Grippers on a robot arm get their signals and air from a small panel on top of the forearm. Design that panel. All positions are from its centre, x along the arm.

- The forearm has a flat recess of 73 × 47 mm with 4.5 mm corners, and in it a window of 56 × 30 mm with 6 mm corners.
- Four M3 threads, 6 mm deep, stand at ±31.5, ±18.5 mm.
- A rubber seal, 0.8 mm thick when squeezed, lies between.
- A signal socket with an M20 × 1.5 thread 10 mm long comes from above at x = −12. Its flange is 25 mm across.
- Two air lines end at x = 15, y = ±6.5 mm. Each has an M5 fitting from below with 4 mm of thread, and takes the gripper's own M5 fitting, with up to 5 mm, from above.
- Water jets, and users who screw fittings in and out.
- 400 are needed each year.

The threads decide the thickness. Two M5 fittings meet in each port and need 4 + 5 = 9 mm, and the socket has 10 mm of thread. A flat plate 10 mm thick would stand high on the arm. I make the plate 5 mm thick and add a 5 mm boss underneath, which drops into the window. The ports and the M20 thread run through both.

The boss is 55.4 × 29.4 mm, so it has 0.3 mm of play all round in the window. The plate is 72 × 46 mm with 4 mm corners and fits the recess with 0.5 mm all round. That leaves a land about 8 mm wide for the seal, with the four 3.4 mm screw holes in it.

Two set-ups on the mill make it from flat 6061 bar, with no tooling. The upper edge has a 0.5 mm chamfer because hands meet it, and the part is painted like the arm.

CAD program (OpenSCAD, mm):

```openscad
// Tool plate.

$fn = 96;
eps = 0.1;

LEAD_IN = 0.5;
CLEAR_M3 = 3.4;
TOOL_PLATE_SIZE = [72, 46];
TOOL_PLATE_T = 5;
TOOL_WINDOW = [56, 30];
TOOL_BOSS = 5;
TOOL_PLATE_SCREWS = [63, 37];
TOOL_SOCKET_X = -12;
TOOL_SOCKET_D = 20;
TOOL_PORTS = [[15, -6.5], [15, 6.5]];
TOOL_PORT_D = 5;


module grid(size) {
    for (u = [-1, 1], v = [-1, 1])
        translate([u * size[0] / 2, v * size[1] / 2])
            children();
}

module plate(size, radius) {
    hull()
        grid([size[0] - 2 * radius, size[1] - 2 * radius])
            circle(r = radius);
}

// A plain hole through the plate and its boss.
module drill(d) {
    translate([0, 0, -TOOL_BOSS - eps])
        cylinder(d = d, h = TOOL_PLATE_T + TOOL_BOSS + 2 * eps);
}

module tool_plate_boss() {
    plate([TOOL_WINDOW[0] - 0.6, TOOL_WINDOW[1] - 0.6], 5.7);
}

module tool_plate() {
    difference() {
        union() {
            // plate, chamfered round its top
            hull() {
                linear_extrude(TOOL_PLATE_T - LEAD_IN)
                    plate(TOOL_PLATE_SIZE, 4);
                linear_extrude(TOOL_PLATE_T)
                    plate([TOOL_PLATE_SIZE[0] - 2 * LEAD_IN, TOOL_PLATE_SIZE[1] - 2 * LEAD_IN], 4 - LEAD_IN);
            }
            translate([0, 0, -TOOL_BOSS])
                linear_extrude(TOOL_BOSS + eps)
                    tool_plate_boss();
        }

        // tool socket, M20 x 1.5
        translate([TOOL_SOCKET_X, 0])
            drill(TOOL_SOCKET_D);

        // air ports
        for (p = TOOL_PORTS)
            translate(p)
                drill(TOOL_PORT_D);

        // screw holes
        grid(TOOL_PLATE_SCREWS)
            drill(CLEAR_M3);
    }
}

tool_plate();
```
